A burette is held by a sprung finger lever, which this part is. Origin on the pivot, x outward, z forward, in mm.
- It turns on a 9.9 steel bush between 14 mm washers at z = 0 and z = -8.
- A rubber sleeve (foot 10.8, bore 6.1, 14.2 deep) sits at (24.5, 47.7), seat at z = 0.
- A spring coil, 20 across, circles the pivot behind z = -2.8. Its leg, 2 thick, runs along y = -9 at z = -4 to x = -18 and pushes toward -y, with up to 882 N mm about the pivot.
- A second lever, with the same web, tab and jaw mirrored to -y, turns on the same bush behind the washer at z = -8. Its cup, 24.5 across and 21.5 inside, holds the coil; the cup's rim is at z = -6.2.
- At rest the frame's end face lies 6.2 from the sleeve's axis and must stop the lever.
- After 30 degrees toward the x axis, the end wall's inside stops it. That face is 9.2 from the pivot, its normal 8 degrees below +x, and exists only forward of z = -2.
- The finger feels 15 N at most, a tenth being friction, and may squeeze with 50 N.
- 60,000 a year; one machining set-up; ethanol wipes.

The lever has to pass over a spring, under a wall and out to a finger, all in one stiff piece. Die-cast A380 gives that form without joints; facing the hub and reaming the eye to 10 mm take the one set-up.

The root rises to z = 0 and bridges the coil with 2.8 mm of metal. Outside it the web drops to z = -2.5, 0.5 mm under the wall's edge. The web is 3 mm thick, with 1.2 mm added behind from root to jaw.

A finger point 73 mm from the pivot gives 882 × 1.1 / 73 = 13.3 N. The tab there is 7.5 mm high.

The jaw's round seat, 12.4 mm across, is also the rest stop. A 4 mm lug rises 2 mm from the web to catch the end wall; a 50 N squeeze loads it with at most 220 N. A 4 mm stud at (-15, -12) takes the spring's leg. The sides of the stud's arm, of the hub's front and of the web's cut round the coil are up to 3 mm high and would drag in the die if they were straight, so they have 1.5 degrees of draft. The arm and the hub narrow by 0.15 mm toward the front, which leaves the washer a face 13.85 mm across; the cut widens toward the back and stays at least 0.75 mm clear of the coil. The strength at 50 N is estimated at 0.6 of yield and needs a test.

The part in CadQuery (millimetres):

```python
"""Inner lever."""

from math import atan2, copysign, degrees, radians, tan
import cadquery as cq

DRAFT = 1.5
CORE_DRAFT = 3
SLOPE = tan(radians(DRAFT))
POST_D, POST_H = 6.5, 14  # cores of the sleeves
KNURLS, KNURL_D, KNURL_PROUD, KNURL_H = 5, 2.4, 0.3, 12  # ribs that key a sleeve and let its air out
WEB_TOP, WEB_BACK, TAB_TOP, TAB_X, LEVER_R = -2.5, -5.5, 2, 35.5, 0.5
JAW = (24.5, 47.7)
SEAT_D = 12.4
TIP = (58.3, 55)
CUP_BORE = 21.5
HEEL_X, SEAT_POCKET_D, SEAT_POCKET_H = -3, 7, 3  # heel of the web and cored seat
BLADE_LINE = [(HEEL_X, 15.5, 3), (5.5, 6.7, 0), (JAW[0], 23, 1), (JAW[0], 42.3, 15), (47.5, 42.8, 6), (*TIP, 0.8), (56.7, 56.5, 0.8),
              (49.3, 47.9, 3), (31, 47, 2), (29.8, 50, 0), (18.7, 45, 0), (16.6, 26, 6), (HEEL_X, 24, 3)]
SWELL_H = 1.2  # the web is thicker behind, from its root to the seat
SWELL_LINE = [(0, 13, 1), (9, 13, 4), (23, 24, 2), (23, 43, 0), (19.2, 43, 0), (17.2, 25.4, 6), (-2, 23.3, 2)]
ROOT_TOP, ROOT_X = 0, -13  # the inner lever's root steps up over the spring, inside the body
ROOT_LINE = [(6.5, 0, 0), (6.5, 6, 3), (2, 17, 1), (HEEL_X, 17, 1), (ROOT_X, 8, 8), (ROOT_X, -2.5, 1), (0, -2.5, 0)]
LUG = (0.3, 18)
LUG_D = 4
LUG_H = 2
PIVOT_D = 10
HUB_D = 14
EYE_CHAMFER = 0.5
HUB_SPLIT = -8
WIRE = 2
COIL_D = 18
STUD_X, STUD_D, STUD_H, TAIL_W, SPRING_ROOF = -15, 4, 3, 6, -2.8  # a stud on each lever takes one leg
STUD_Y = (COIL_D + WIRE + STUD_D) / 2
INNER_STUD = cq.Vector(STUD_X, -STUD_Y, 0)


def rounded(points):
    """A face through (x, y, corner radius) points."""
    face = cq.Sketch().polygon([p[:2] for p in points + points[:1]])
    for x, y, radius in points:
        if radius:
            face = face.reset().vertices(cq.selectors.NearestToPointSelector((x, y, 0))).fillet(radius)
    return face.reset()


def drafted(points, height, angle=DRAFT):
    """A block on the plane of the web's back, drafted inward; points run anticlockwise."""
    inset = abs(height) * tan(radians(angle))
    corners = [cq.Vector(x, y, 0) for x, y, _ in points]
    end = []
    for i, corner in enumerate(corners):
        before = (corner - corners[i - 1]).normalized()
        after = (corners[(i + 1) % len(corners)] - corner).normalized()
        turn = before.cross(after).z
        moved = corner + (after - before) * (inset / turn)
        radius = points[i][2]
        end.append((moved.x, moved.y, radius - copysign(inset, turn) if radius else 0))
    return (
        cq.Workplane("XY")
        .placeSketch(
            rounded(points).moved(cq.Location(cq.Vector(0, 0, WEB_BACK))),
            rounded(end).moved(cq.Location(cq.Vector(0, 0, WEB_BACK + height))),
        )
        .loft(ruled=True)
    )


def boss(d, height, end_r=0, slope=SLOPE):
    """A drafted round boss, d across at z = 0; it hangs down if its height is negative."""
    profile = rounded([(0, 0, 0), (d / 2, 0, 0), (d / 2 - abs(height) * slope, height, end_r), (0, height, 0)])
    return cq.Workplane("XZ").placeSketch(profile).revolve(360, (0, 0, 0), (0, 1, 0))


def post():
    """The ribbed core of a sleeve, with a blend at its root."""
    r = POST_D / 2
    profile = rounded([(0, -1, 0), (r + 1, -1, 0), (r + 1, 0, 0), (r, 0, 0.8), (r - POST_H * SLOPE, POST_H, 1), (0, POST_H, 0)])
    part = cq.Workplane("XZ").placeSketch(profile).revolve(360, (0, 0, 0), (0, 1, 0))
    knurl = boss(KNURL_D, KNURL_H, 0.7).translate((r + KNURL_PROUD - KNURL_D / 2, 0, -0.5))
    for i in range(KNURLS):
        part = part.union(knurl.rotate((0, 0, 0), (0, 0, 1), i * 360 / KNURLS))
    return part


def rim(faces):
    """The edges round a patch of faces."""
    edges = [e for f in faces for e in f.Edges()]
    return [e for e in edges if sum(e.isSame(other) for other in edges) == 1]


def seat_pocket():
    return boss(SEAT_POCKET_D, SEAT_POCKET_H, 1.5).translate((*JAW, WEB_BACK))


def blade():
    """What both levers share: web, finger tab, jaw post and stop lug."""
    over_web = (
        cq.Workplane("XZ")
        .placeSketch(rounded([(-TAB_X, WEB_TOP, 0), (TAB_X, WEB_TOP, 1.5), (TAB_X + 0.3, TAB_TOP, 0), (-TAB_X, TAB_TOP, 0)]))
        .extrude(2 * TAB_X, both=True)
    )
    part = drafted(BLADE_LINE, TAB_TOP - WEB_BACK).cut(over_web)
    top = [f for f in part.faces().vals() if f.normalAt().z > 2 * SLOPE]
    part = part.newObject(rim(top)).fillet(LEVER_R)
    return (
        part.union(boss(SEAT_D, -WEB_BACK, LEVER_R).translate((*JAW, WEB_BACK)))
        .union(drafted(SWELL_LINE, -SWELL_H, 2 * CORE_DRAFT))
        .union(post().translate((*JAW, 0)))
        .cut(seat_pocket())
        .union(boss(LUG_D, LUG_H).translate((*LUG, WEB_TOP)))
    )


def tail(stud):
    """The arm that carries a spring stud, drafted toward its front."""
    height, angle = ROOT_TOP - SPRING_ROOF, degrees(atan2(stud.y, stud.x))
    front_w = TAIL_W - 2 * height * SLOPE
    return (
        cq.Workplane("XY", origin=(0, 0, SPRING_ROOF))
        .moveTo(stud.x / 2, stud.y / 2)
        .slot2D(stud.Length + TAIL_W, TAIL_W, angle)
        .workplane(offset=height)
        .moveTo(stud.x / 2, stud.y / 2)
        .slot2D(stud.Length + front_w, front_w, angle)
        .loft(ruled=True)
    )


def eye(end):
    """A lever's reamed bore, with a lead-in for the bush at the hub's rear end."""
    r = PIVOT_D / 2
    return (
        cq.Workplane("XZ")
        .polyline([(0, end), (r + EYE_CHAMFER, end), (r, end + EYE_CHAMFER), (r, ROOT_TOP), (0, ROOT_TOP)])
        .close()
        .revolve(360, (0, 0, 0), (0, 1, 0))
    )


def coil_relief():
    """The room under the inner lever's root."""
    return boss(CUP_BORE, SPRING_ROOF - WEB_BACK, 0.5).translate((0, 0, WEB_BACK))


def web_cut():
    """The web's cut round the coil: as wide as the cup's bore at the web's front, and drafted wider behind."""
    return boss(CUP_BORE + 2 * (WEB_TOP - WEB_BACK) * SLOPE, TAB_TOP - WEB_BACK).translate((0, 0, WEB_BACK))


hub = boss(HUB_D, ROOT_TOP - SPRING_ROOF).translate((0, 0, SPRING_ROOF))

lever = (
    drafted(ROOT_LINE, ROOT_TOP - WEB_BACK)
    .union(blade().cut(web_cut()))
    .cut(coil_relief())
    .union(hub.union(tail(INNER_STUD)))
    .union(boss(HUB_D, HUB_SPLIT - SPRING_ROOF).translate((0, 0, SPRING_ROOF)))
    .union(boss(STUD_D, -STUD_H, LEVER_R).translate((INNER_STUD.x, INNER_STUD.y, SPRING_ROOF)))
    .cut(eye(HUB_SPLIT))
)

result = lever
```
